The station must know that a cassette is seated on the lift. I want a paddle that the bar under the cassette pushes down flush with the deck, closing a microswitch below.

It swings on a fixed 2.5 mm pin. From the pin's axis, x right and z up, the deck's underside is at z 3 and its top at z 8. The deck's slot runs from x −29 to 4.4, is 9.6 mm wide and has 3.2 mm corner radii. The bracket around the pin leaves 9.3 mm of width, with a floor at z −4 and an end wall at x 13.

The switch's lever touches at x −20, z −3.2 and pushes back with about 1 N. It should trip at 3° of swing, and the trip point must be adjustable. The paddle should be flush at 4° and stop by itself at 0 and 5.5°. It works near open wafers in cleanroom air. One a lift, 300 a year.

At rest the paddle has to stand proud at its free end, then lie flush after 4°. Its top therefore slopes 5°: the left end, 28 mm from the pin, rises just under 2 mm above the deck and sinks level as the cassette lands. The deck then takes the weight, and the paddle feels only the switch.

Acetal turns on the steel pin without grease and is gentle on the cassette. It is milled, with the slope cut on an angle plate.

Both stops use the deck's underside. A toe reaches 2.5 mm past the slot's left end and holds the paddle at 0°. A tail on the other side of the pin starts 0.9 mm lower and meets the deck at 5.5°.

The body is 9 mm wide. Its corners are cut off by 2.5 mm, because square ones would foul the slot's radii. A threaded M3 hole at x −20 takes a screw that presses the lever and sets the trip point.

CAD program (CadQuery, mm):

```python
"""Paddle."""

import math
import cadquery as cq

PLATFORM_T = 5
PADDLE_DROP = 3
PADDLE_W = 9
PADDLE_SPAN = (-28, 4)
PADDLE_CORNER = 2.5
PADDLE_SLOPE = 5
PADDLE_SINK, PADDLE_SWING = 0.5, 5.5  # it is flush with the deck at 4 degrees; the rest is overtravel
PADDLE_TOE = -31.5
PADDLE_TAIL = 9
PADDLE_UNDER = -1
PADDLE_SCREW_X = -20
PADDLE_PIN_D = 2.5
PADDLE_EYE_D = PADDLE_PIN_D + 0.1
PADDLE_TAIL_TOP = PADDLE_DROP - PADDLE_TAIL * math.sin(math.radians(PADDLE_SWING))


def slab(x, y, z):
    """A box between limits."""
    return (
        cq.Workplane("XY")
        .box(abs(x[1] - x[0]), abs(y[1] - y[0]), abs(z[1] - z[0]))
        .translate((sum(x) / 2, sum(y) / 2, sum(z) / 2))
    )


def about(width):
    return -width / 2, width / 2


flush = PADDLE_DROP + PLATFORM_T
above = (
    cq.Workplane("XY")
    .transformed(rotate=(0, PADDLE_SLOPE, 0))
    .workplane(offset=flush - PADDLE_SINK)
    .rect(100, 100)
    .extrude(4 * flush)
)
paddle = (
    slab(PADDLE_SPAN, about(PADDLE_W), (0, 2 * flush))
    .edges("|Z")
    .chamfer(PADDLE_CORNER)
    .cut(above)
    .faces(">Z")
    .edges()
    .chamfer(0.4)
    .union(slab((PADDLE_TOE, -PADDLE_DROP), about(PADDLE_W), (PADDLE_UNDER, PADDLE_DROP)))  # the toe stops it under the platform
    .union(slab((-PADDLE_DROP, PADDLE_TAIL), about(PADDLE_W), (-PADDLE_DROP, PADDLE_TAIL_TOP)))  # the tail ends the stroke
)
eye = cq.Workplane("XZ").circle(PADDLE_EYE_D / 2).extrude(PADDLE_W, both=True)
screw = cq.Workplane("XY", origin=(PADDLE_SCREW_X, 0, PADDLE_UNDER)).circle(3 / 2).extrude(2 * flush)

result = paddle.cut(eye).cut(screw)
```
